- Closes a robot mower's sealed chassis and carries the outer shell, which shifts when it hits something.
- Datum: ground under the rear axle's middle; x left, y rearward, z up, mm.
- Tub: joint z 158, 244 wide, y −414 to 84, corners 25; screws 4.2 on a line 9.5 outside.
- Rubber posts M4: ±148/−298, ±147/66, feet z 161.
- Shell pins ø9: ±147/−212, reaching down to z 196, with washers ø16 x 1 screwed under them to hold the shell down; travel 12 back, 5 forward. The left one locates.
- Stop key: legs ±26/−125 land at z 230, 200 N; springs ±10/−125.
- Console: screws ±31/−220, ±36/−174, board z 237, propped at ±18/−160; its cable passes the roof at 0/−218, inside the console's foam seal.
- Sensor boards: ±100/−380, 0/−398, z 156.5; −31/−164, z 205.5; ±26/−125, z 222.
- Lift gears below: top z 217, y −155. The lid keeps the pinion, at x 30, on its shaft, which is ø6 and ends at z 221.
- Antenna plate: holes 86 square, y 8, z 183.
- Rain pins ±8/−244, z 233; vent ø12 at 90/−40.
- Shell fittings in front: z 170.
- IP56. Yearly: 50,000.

The roof climbs in three steps, because the room above differs: z 168 in front under the shell, 202 over the boards, and 230 between lift gears and stop key. It is moulded in glass-filled PP with 3 mm walls, without a frame; the 200 N on the key need a test.

The shell's pins must pass through slots, and slots leak. They sit in two hoods outside the joint line, open below, so water that enters falls to the ground. Each slot is 26.1 mm long, for 17 mm of travel and the pin. The left one is 9.6 mm wide and locates; the right is 12 and leaves room for heat and scatter.

Sensor boards hang from bosses under the closed roof, through which the magnets of shell and stop key act. Over the stop key's sensors these bosses also rise 9 mm outside, and guide the key's legs. Ears with two ribs each carry the rubber posts beyond the flange.

The part in build123d (millimetres):

```python
"""Chassis lid."""

import math
from functools import cache
from build123d import *

SIDES = (1, -1)
DRAFT = 1.0
BIG_CLEAR = 4.6
SMALL_PILOT = 2.3
SMALL_CLEAR = 3.3
SMALL_BOSS = 6.0
MAGNET_BOSS = 13
FOAM_GAP = 1.4
CASTER_X = 100
CASTER_Y = -380
TUB_X = 122
TUB_Y = (-414, 84)
TUB_R = 25
TUB_WALL = 3
RIM_Z = 158
FLANGE = 14
FLANGE_R = 36
LID_SCREWS = [(TUB_X + 9.5, y) for y in (-372, -262, -160, -62, 48)] + [(52, TUB_Y[0] - 9.5), (52, TUB_Y[1] + 9.5)]
DECK_Z, HUMP_Z, HUMP_Y, TOWER_Z, TOWER = 168, 202, -272, 230, (164, 184, 0, -172)
POSTS = [(148, -298), (147, 66)]
POST_Z = RIM_Z + 3
BUMP = (-5, 12)
GUIDE = (147, -212)
GUIDE_Z = 200
GUIDE_PIN = 9
GUIDE_SLOTS = (9.6, 12)
HOOD = (21, 36)
HALL_PITCH = 21
HALL_Z = 156.5
HOME_HALL_Z = 205.5
STOP_HALL_Z = 222
BOARD_T = 1.6
BUMP_AT = (0, -398)
HOME_AT = (-31, -164)
ANTENNA_Y = 8
ANTENNA_PITCH = 86
ANTENNA_Z = 183
PANEL_LEAD = (0, -218)
PANEL_OPENING = (24, 14)
RAIN_PINS = (8, -244)
VENT_AT = (90, -40)
SCREW_Y = -155
GEAR_Z = (209, 217)
MODULE = 1
PINION_TEETH = 24
GEAR_TEETH = 36
LIFT_MOTOR_X = MODULE * (PINION_TEETH + GEAR_TEETH) / 2
KEY_Y = -125
CONSOLE = [(39, -231), (47, -112), (35, -95)]
BUTTON_Y = -160
PANEL_BOARD_Z = 237
CONSOLE_SCREWS = [(31, -220), (36, -174)]
KEY_LEG_X = 26
KEY_SPRING_X = 10
LEG_GUIDE = 9


def tan(degrees):
    return math.tan(math.radians(degrees))


def both(half):
    """The corners of a symmetric outline, from those of its +x half."""
    return [*half, *((-x, *rest) for x, *rest in reversed(half))]


def paired(*points):
    return [(s * x, *rest) for x, *rest in points for s in SIDES]


def rect(w, l, x=0, y=0):
    return [(x + w / 2, y - l / 2), (x + w / 2, y + l / 2), (x - w / 2, y + l / 2), (x - w / 2, y - l / 2)]


def outline(corners, r, z=0, grow=0):
    """A polygon (counter-clockwise) at height z with corners of radius r, or of their own third number; grow moves its sides out, all alike or each by its own amount."""
    n, points = len(corners), [Vector(*p[:2], z) for p in corners]
    ways = [(points[(k + 1) % n] - points[k]).normalized() for k in range(n)]
    grows = grow if isinstance(grow, list) else [grow] * n
    arcs = []
    for k, p in enumerate(points):
        a, b, radius = ways[k - 1], ways[k], corners[k][2] if len(corners[k]) > 2 else r
        turn = a.cross(b).Z
        p += (a * grows[k] - b * grows[k - 1]) / turn
        half = math.acos(a.dot(b)) / 2
        if radius:
            radius = max(radius + math.copysign(1, turn) * min(grows[k], grows[k - 1]), 0.3)
        arcs.append([p - a * radius * math.tan(half), p + (b - a).normalized() * radius * (1 / math.cos(half) - 1), p + b * radius * math.tan(half)] if radius else [p])
    edges = []
    for k, arc in enumerate(arcs):
        if len(arc) > 1:
            edges.append(Edge.make_three_point_arc(*arc))
        edges.append(Edge.make_line(arc[-1], arcs[(k + 1) % n][0]))
    return Wire(edges)


def stack(corners, r, *levels):
    """A solid through one outline at several levels (z, grow)."""
    return Solid.make_loft([outline(corners, r, z, grow) for z, grow in levels], ruled=True)


def prism(corners, r, z0, z1, draft=DRAFT, grow=0):
    """An outline raised from z0 to z1, narrowing by the draft."""
    return stack(corners, r, (z0, grow), (z1, grow - abs(z1 - z0) * tan(draft)))


def turned(*profile):
    """A half section (r, z, and a corner radius if any) revolved about z."""
    return Solid.revolve(Plane.XZ * Face(outline(profile, 0)), 360, Axis.Z)


def peg(d, z0, z1, draft=0.5, at=(0, 0)):
    """A round boss or core pin, d across at z0, narrowing toward z1."""
    return Pos(*at) * turned((0, z0), (d / 2, z0), (d / 2 - abs(z1 - z0) * tan(draft), z1), (0, z1))


def rod(d, z0, z1, at=(0, 0)):
    return peg(d, z0, z1, 0, at)


def rib(a, b, z0, z1, t=1.6):
    """A rib from a to b, t thick at z0, with half a degree of draft toward z1."""
    (ax, ay), (bx, by) = a, b
    return Pos((ax + bx) / 2, (ay + by) / 2) * Rot(0, 0, math.degrees(math.atan2(by - ay, bx - ax))) * prism(rect(math.dist(a, b), t), 0, z0, z1, 0.5)


def boss(at, d, top, root, draft=0.5):
    """A boss, d across at its top, that widens toward its root."""
    return peg(d, top, root, -draft, at)


def pilot(at, d, mouth, floor, seat=0.7):
    """A cored hole for a thread-forming screw or an insert: a lead-in, a straight seat, then draft."""
    way, r = math.copysign(1, floor - mouth), d / 2
    return Pos(*at) * turned((0, mouth - way), (r + 0.4, mouth - way), (r + 0.4, mouth), (r, mouth + way * 0.6), *[(r, mouth + way * seat)] * (seat > 1), (r - (abs(floor - mouth) - seat) * tan(0.55), floor), (0, floor))


CONSOLE_Z = TOWER_Z + FOAM_GAP
KEY_LEGS, KEY_SPRINGS, BUTTON_POSTS = paired((KEY_LEG_X, KEY_Y)), paired((KEY_SPRING_X, KEY_Y)), paired((18, BUTTON_Y))
SPRING_PEG = 6.2
TUB = both([(TUB_X, TUB_Y[0]), (TUB_X, TUB_Y[1])])


@cache
def lid_body(inset=0):
    """Low in front under the shell, higher over the boards, highest over the lift."""
    low = RIM_Z - inset
    hump = both([(TUB_X - 5, HUMP_Y), (TUB_X - 5, TUB_Y[1] - 5)])
    with BuildPart() as body:
        add(stack(TUB, TUB_R, (low, -0.5 - inset), (DECK_Z - inset, -0.9 - inset)))
        add(stack(hump, TUB_R - 5, (low, -inset), (HUMP_Z - 6 - inset / 2, -1.2 - inset), (HUMP_Z - inset, -7 - inset / 2)))
        add(stack(rect(*TOWER), 16, (HUMP_Z - 10, 1 - inset), (TOWER_Z - 4 - inset / 2, -inset), (TOWER_Z - inset, -4 - inset / 2)))
    return body.part


HALLS = [*(Pos(*at, HALL_Z) * Rot(0, 0, 180) for at in [*paired((CASTER_X, CASTER_Y)), BUMP_AT]), Pos(*HOME_AT, HOME_HALL_Z) * Rot(0, 0, -90),
         *(Pos(*at, STOP_HALL_Z) * Rot(0, 0, s * 90) for at, s in zip(KEY_LEGS, SIDES))]
HALL_HOLES = [tuple((place * Pos(s * HALL_PITCH / 2)).position) for place in HALLS for s in SIDES]
ANTENNA_HOLES = [(x, ANTENNA_Y + y) for x, y in rect(ANTENNA_PITCH, ANTENNA_PITCH)]
HOODS = paired((GUIDE[0], GUIDE[1] + sum(BUMP) / 2))


def guide_hollows():
    return [prism(rect(*HOOD, *at), 4, RIM_Z - 1, GUIDE_Z - TUB_WALL) for at in HOODS]


RAIN_Z = TOWER_Z + 3
RAIN_GROOVE = 1.2

top, roof = POST_Z, TOWER_Z - 1
# place, lower end, root and end of the pilot; the bosses of the stop key's boards rise through the roof, and guide its legs
hanging = [*(((x, y), z + BOARD_T, over - 2, over - 1.3 + LEG_GUIDE * (z == STOP_HALL_Z)) for x, y, z in HALL_HOLES for over in [DECK_Z if z < DECK_Z else TOWER_Z]),
           *((at, ANTENNA_Z + 1, HUMP_Z - 2, HUMP_Z - 1.3) for at in ANTENNA_HOLES)]
with BuildPart() as lid:
    add([lid_body(), prism(TUB, FLANGE_R, RIM_Z, top, DRAFT, FLANGE)])
    add([prism(rect(40, 22, x - math.copysign(10, x), y), 9.5, RIM_Z, top) for x, y in paired(*POSTS)])  # ears for the shell's posts
    add([rib((x - math.copysign(32, x), y + dy), (x + math.copysign(2, x), y + dy), top - 1, top + 6, 2) for x, y in paired(*POSTS) for dy in (-9.5, 9.5)])
    # hoods for the shell's guides
    add([solid for x, y in HOODS for solid in (prism(rect(HOOD[0] + 22, HOOD[1] + 6.5, x - math.copysign(8, x), y), 7, RIM_Z, top), prism(rect(*HOOD, x, y), 4, top - 1, GUIDE_Z, grow=2.75))])
    add([rib((x - math.copysign(32, x), y + s * 15), (x - math.copysign(11, x), y + s * 15), top - 1, GUIDE_Z - 8, 2) for x, y in HOODS for s in SIDES])
    add([*(boss(at, SMALL_BOSS + 1, PANEL_BOARD_Z, roof) for at in paired(*CONSOLE_SCREWS)), *(boss(at, 3.5, PANEL_BOARD_Z, roof) for at in BUTTON_POSTS),
         *(boss(at, 10, RAIN_Z, roof) for at in paired(RAIN_PINS)), *(peg(SPRING_PEG, roof, TOWER_Z + 6, 1, at) for at in KEY_SPRINGS),
         *(boss((x, y), HALL_PITCH - MAGNET_BOSS - 0.8, TOWER_Z + LEG_GUIDE, roof) for x, y, z in HALL_HOLES if z == STOP_HALL_Z),
         prism(rect(10, 4, 0, CONSOLE[-1][1] + 4), 1, roof, CONSOLE_Z)])  # a pad under the console's tail
    add([lid_body(TUB_WALL), *guide_hollows()], mode=Mode.SUBTRACT)
    add([prism(rect(wide, BUMP[1] - BUMP[0] + GUIDE_PIN + 0.1, *at), GUIDE_PIN / 2, GUIDE_Z - TUB_WALL - 1, GUIDE_Z + 1, 0) for at, wide in zip(HOODS, GUIDE_SLOTS)], mode=Mode.SUBTRACT)
    add([boss(at, SMALL_BOSS, low, root) for at, low, root, _ in hanging])
    add(Pos(LIFT_MOTOR_X, SCREW_Y) * (boss((0, 0), 10.6, GEAR_Z[1] + 0.8, TOWER_Z - 2) - peg(7.6, GEAR_Z[1], TOWER_Z - TUB_WALL)))  # keeps the pinion on its shaft
    add([*(pilot(at, SMALL_PILOT, low, end) for at, low, _, end in hanging), *(rod(BIG_CLEAR, RIM_Z - 1, top + 1, at) for at in paired(*LID_SCREWS, *POSTS)),
         *(rod(SMALL_CLEAR, TOWER_Z - 5, PANEL_BOARD_Z + 1, at) for at in paired(*CONSOLE_SCREWS)), *(rod(3.2, TOWER_Z - 5, RAIN_Z, at) + rod(6.7, RAIN_Z - RAIN_GROOVE, RAIN_Z + 1, at) for at in paired(RAIN_PINS)),
         *(peg(SPRING_PEG - 3, TOWER_Z - 4, TOWER_Z + 4, 1, at) for at in KEY_SPRINGS), rod(12, HUMP_Z - 4, HUMP_Z + 1, VENT_AT), prism(rect(*PANEL_OPENING, *PANEL_LEAD), 3, TOWER_Z - 4, TOWER_Z + 1, 0)], mode=Mode.SUBTRACT)

result = lid.part
```
